Four sliding arms lock the door of a wafer pod into its frame. Design the arm. Distances run from its cam's axis along the slide, depths from the door's outer face.

- Drive: a 4 mm crank pin at 22 mm radius turns 90°, from 15° past dead centre (latched) back through it.
- Channel: depth 14.2 to 17.5 mm, leaving the door through a window 20.6 mm wide.
- Frame: inner face at 153.7 mm, wall 3.5 mm, with a slot 22 mm wide at depth 14.3 to 17.8 mm. Enter it by at least 3 mm; clear it by at least 1 mm when drawn.
- The door may stand 1.8 mm too far out; the arm pulls it home. Gasket and wafer springs push out with 85 N, 21 N per arm.
- Room: 29 mm to each side of the axis. An opposed arm works beyond the axis, and a bench may lie at 163.5 mm.
- No grease; washed in deionised water. 4,000 a year.

An arm that slides on plastic without grease suits acetal, and 4,000 a year pays for a mould. The slot and the ramp both open along the thickness, so two mould halves form them without slides.

The arm is 20 mm wide and 3 mm thick, which leaves 0.3 mm of play in the channel's depth and at each side of the window. A cross slot, 4.3 mm wide, turns the pin's arc into a straight stroke of 15.6 mm. The slot's head is 10.2 mm high; drawn in, it stops 0.6 mm short of the cam's axis, clear of the opposed arm.

Latched, the tip stands at 161.5 mm, almost 8 mm past the frame's inner face. Passing dead centre adds 0.75 mm, still short of the bench.

The tip's outer side rises 2 mm over 7 mm. Drawing the door home against 21 N takes 21 x 2 / 7 = 6 N before friction. The ramp ends just outside the frame's inner face, so the latched door rests on the flat and does not push the arm back.

The frame's slot, which starts at 14.3 mm, sets the rise. With the door 1.8 mm out and the arm against the channel's outer side, the tip's edge comes at 14.2 + 2 - 1.8 = 14.4 mm and enters with 0.1 mm to spare. A rise of 1.8 mm would bring it to 14.2 mm, 0.1 mm short, where it can butt on the frame. The tip's edge is left 3 - 2 = 1 mm thick.

The part in CadQuery (millimetres):

```python
"""Latch arm. y runs from the cam's axis along the slide; z = 0 is the arm's outer side, 14.4 mm deep in the door, and z grows with depth."""

import math
import cadquery as cq

DOOR = (365, 307, 18)
CRANK_R = 22
CRANK_ANGLE = 105
KEY_TURN = 90
ARM_W = 20
ARM_T = 3
ARM_REACH = 8
RAMP = (7, 2)  # length and rise; the tip enters the frame's slot with the door 1.8 out


def polar(radius, angle):
    return radius * math.cos(math.radians(angle)), radius * math.sin(math.radians(angle))


(start, height), (end, _) = polar(CRANK_R, CRANK_ANGLE), polar(CRANK_R, CRANK_ANGLE - KEY_TURN)
tip, slot = DOOR[1] / 2 + ARM_REACH, ((start + end) / 2, height)

head = (
    cq.Workplane("XY")
    .center(*slot)
    .rect(end - start + 11, 10.2)
    .extrude(ARM_T)
    .edges("|Z")
    .fillet(2)
)
opening = cq.Workplane("XY").center(*slot).slot2D(end - start + 5, 4.3).extrude(ARM_T)

arm = (
    cq.Workplane("YZ", origin=(-ARM_W / 2, 0, 0))
    .polyline([(height, 0), (tip - RAMP[0], 0), (tip, RAMP[1]), (tip, ARM_T), (height, ARM_T)])  # the ramp draws the door home
    .close()
    .extrude(ARM_W)
    .union(head)
    .cut(opening)
)

result = arm
```
